- Purpose: protect the display of a hand control that is wiped and sometimes dropped.
- The shell has an opening of 86 × 29 mm with 2 mm corners. Round it runs a flat ledge 2.7 mm wide, 1.8 mm below the shell's outer face.
- The display's glass lies 1.5 mm below the ledge.
- A thumb may press on the middle with 50 N, and this must not reach the display.
- The joint must keep out disinfectant. Nothing may stand above the shell's face.
- The display must be readable at arm's length.
- Make 100 a year.

Drops rule out glass, so I choose clear polycarbonate, milled from sheet. A laser would brown and char its edges.

The thickness follows from the thumb. With its edges only resting on the ledge, a 1.5 mm sheet bends 0.185 × 50 × 29² / (2,300 × 1.5³) = 1.0 mm. The display is 1.5 mm away, and the bonded edge will stiffen the sheet further.

At 1.5 mm it also sits 0.3 mm below the shell's face, so it is spared when the control slides on a table, and the glue line has some room.

The outline is 91 × 34 mm with 4.5 mm corners. It laps the ledge by 2.5 mm all round for an unbroken bond, with 0.2 mm of play at the edge. There are no screw holes to leak or crack.

The part in FreeCAD (millimetres):

```python
"""Display window. Bonded all round on a ledge of the front shell, clear of the display.
x and y are the hand control's, so the window's middle lies at x = -22; z starts at the window's own underside, which faces the ledge."""

import FreeCAD as App
import Part
from FreeCAD import Vector

DISPLAY_X = -22
DISPLAY = (86, 29)
WINDOW_T = 1.5
WINDOW_LAP = 2.5


def oblong(x0, y0, x1, y1, height, r):
    """A plate on z = 0 with its upright edges rounded."""
    plate = Part.makeBox(x1 - x0, y1 - y0, height, Vector(x0, y0, 0))
    upright = [e for e in plate.Edges if e.BoundBox.ZLength > height / 2]
    return plate.makeFillet(r, upright)


def display_opening(height, grow=0):
    w, h = DISPLAY[0] / 2 + grow, DISPLAY[1] / 2 + grow
    return oblong(DISPLAY_X - w, -h, DISPLAY_X + w, h, height, 2 + grow)


result = display_opening(WINDOW_T, WINDOW_LAP)
Part.show(result)
```
